Each wheel of a small tracked robot is two discs on a fixed axle, with a ball bearing in each disc. The bearings are only a push fit. Needed: a piece between them that stops either from creeping inward out of its disc.

- Axle: 5.99 mm across; the piece slides on by hand.
- Free length between the bearings' facing ends: 16.8 mm.
- The bearings must not be preloaded; leave about 0.3 mm of end play.
- It may touch the inner rings only. These are 7.2 mm across at the face, and the outer rings begin at 9 mm.
- Three pillars turn with the wheel and come within 5.75 mm of the axle's centre line.
- Load: light end thrust from steering.
- Quantity: 15,000 a year.

This is a plain sleeve, turned and drilled from 6061-T6 bar. Its length is 16.8 − 0.3 = 16.5 mm, so it can never squeeze the bearings.

The body is 10 mm across, which leaves 0.75 mm to the turning pillars. At that size its ends would rub on the outer rings, so for the last 1 mm at each end it steps down to 8 mm. That covers the inner ring and stays clear of the outer one.

The bore is 6.2 mm, 0.2 over the axle, because the sleeve locates nothing radially and should drop on without care. A 0.3 mm chamfer at both ends of the bore leads it on to the axle. The two ends are alike, so it can't be fitted the wrong way round.

CAD program (FreeCAD, mm):

```python
"""Wheel hub. Lies on the axle between a wheel's bearings, and keeps both in their discs."""

import FreeCAD as App
import Part
from FreeCAD import Vector

LEAD_IN = 0.3
BEARINGS = {"F693": (3, 8, 4, 9.5, 0.9), "F623": (3, 10, 4, 11.5, 1), "MF106": (6, 10, 3, 11.2, 0.6), "F694": (4, 11, 4, 12.5, 1)}
COLLAR_D = 8
WHEEL_GAP = 18
SHAFT_D = 6


def lead_in(shape, d, *mouths, edge=LEAD_IN):
    """Chamfers a bore; a mouth is its centre and the way out."""
    return shape.cut([Part.makeCone(d / 2 + edge, d / 2, edge, centre, way * -1) for centre, way in mouths])


Z = Vector(0, 0, 1)
AXLE_FLOAT = 0.3  # end play, which leaves the bearings free of preload
AXLE_HUB, AXLE_STEP, HUB_PLAY = 10, 1, 0.2  # the body steps down at its ends, which touch the inner rings only
WHEEL_HUB_L = WHEEL_GAP - 2 * BEARINGS["MF106"][4] - AXLE_FLOAT

hub = Part.makeCylinder(COLLAR_D / 2, WHEEL_HUB_L)
hub = hub.fuse(Part.makeCylinder(AXLE_HUB / 2, WHEEL_HUB_L - 2 * AXLE_STEP, Vector(0, 0, AXLE_STEP))).removeSplitter()
hub = hub.cut(Part.makeCylinder((SHAFT_D + HUB_PLAY) / 2, WHEEL_HUB_L + 2, Vector(0, 0, -1)))
hub = lead_in(hub, SHAFT_D + HUB_PLAY, (Vector(0, 0, WHEEL_HUB_L), Z), (Vector(0, 0, 0), Z * -1))

result = hub.removeSplitter()
Part.show(result)
```
